We need the plate that closes the wire gutter at each side of a wall-hung panelboard's front. Take x from the panel's centre, y up from mid-height, z forward from the front of the box flange.

The flange runs from x = 320 to the box edge at 343 and has captive 1/4-20 nuts at x = 329.5, y = ±143.5. The panel opening ends at x = 217. Fillers and breaker covers reach under the plate to x = 224.5, with their fronts at z = -6, and must be kept from lifting. The end trims stop at y = ±315.3. Small splice plates, flush with z = 0, reach in from them to y = ±289.5.

An electrician takes this plate off alone, often, to reach a breaker. Indoors, in public view, earthed through its screws. 6,000 a year, two to a panel; presses here stop at half a metre.

At 629.4 mm long the piece is too big for the presses, so it is laser-cut from 2 mm DC01, folded once and powder-coated. That length leaves a 0.6 mm seam at each end trim.

The plate runs from the box edge to x = 217. There it turns down in a lip whose end is at z = -6, right on the fillers and covers. The lip does three jobs: it keeps them down, it closes the step beside the opening, and it stiffens the edge that lies 112 mm from the nearest screw.

Two 7.5 mm holes at the nuts are the only fixing. Nothing hooks under the end trims: the ends just lie on the splices, so two screws free the plate and it lifts straight off. The holes are 1.1 mm larger than the thread, which takes up the spread of a folded box.

The plate is earthed through its two 1/4-20 screws, which have teeth under the washer head. The powder coat also covers the holes and the face under the heads, and a plain head would only press on it; the teeth cut through the coat to the steel whenever the screws are tightened. A lost screw must be replaced by another with teeth. The 12.8 mm head hides the scar.

The model, in CadQuery:

```python
"""Side trim."""

import cadquery as cq

SIDES = (1, -1)
ROW = 35  # pole pitch, the unit of the breaker space
CLEAR_QUARTER = 7.5
BOX_W = 686
BOX_D = 292
TRIM_T, TRIM_R, SEAM = 2, 1.5, 0.3
OPENING_X = 217
OPENING_Y = 9 * ROW
TRIM_SCREW_X, SIDE_SCREW_Y = 329.5, 143.5
FILLER_Z = 286
TRIM_LIP = BOX_D + TRIM_T - FILLER_Z  # the lips keep fillers and covers down

SIDE_TRIM_SCREWS = [(TRIM_SCREW_X, s * SIDE_SCREW_Y) for s in SIDES]  # toothed under their heads, to earth the plate through its coat

lip = OPENING_X + TRIM_T
trim = (
    cq.Workplane("XZ")
    .moveTo(BOX_W / 2, 0)
    .lineTo(lip + TRIM_R, 0)
    .tangentArcPoint((lip, -TRIM_R), relative=False)
    .lineTo(lip, TRIM_T - TRIM_LIP)
    .lineTo(OPENING_X, TRIM_T - TRIM_LIP)
    .lineTo(OPENING_X, -TRIM_R)
    .tangentArcPoint((lip + TRIM_R, TRIM_T), relative=False)
    .lineTo(BOX_W / 2, TRIM_T)
    .close()
    .extrude(OPENING_Y - SEAM, both=True)
    .copyWorkplane(cq.Workplane("XY", origin=(0, 0, TRIM_T)))
    .pushPoints(SIDE_TRIM_SCREWS)
    .hole(CLEAR_QUARTER)
)

result = trim
```
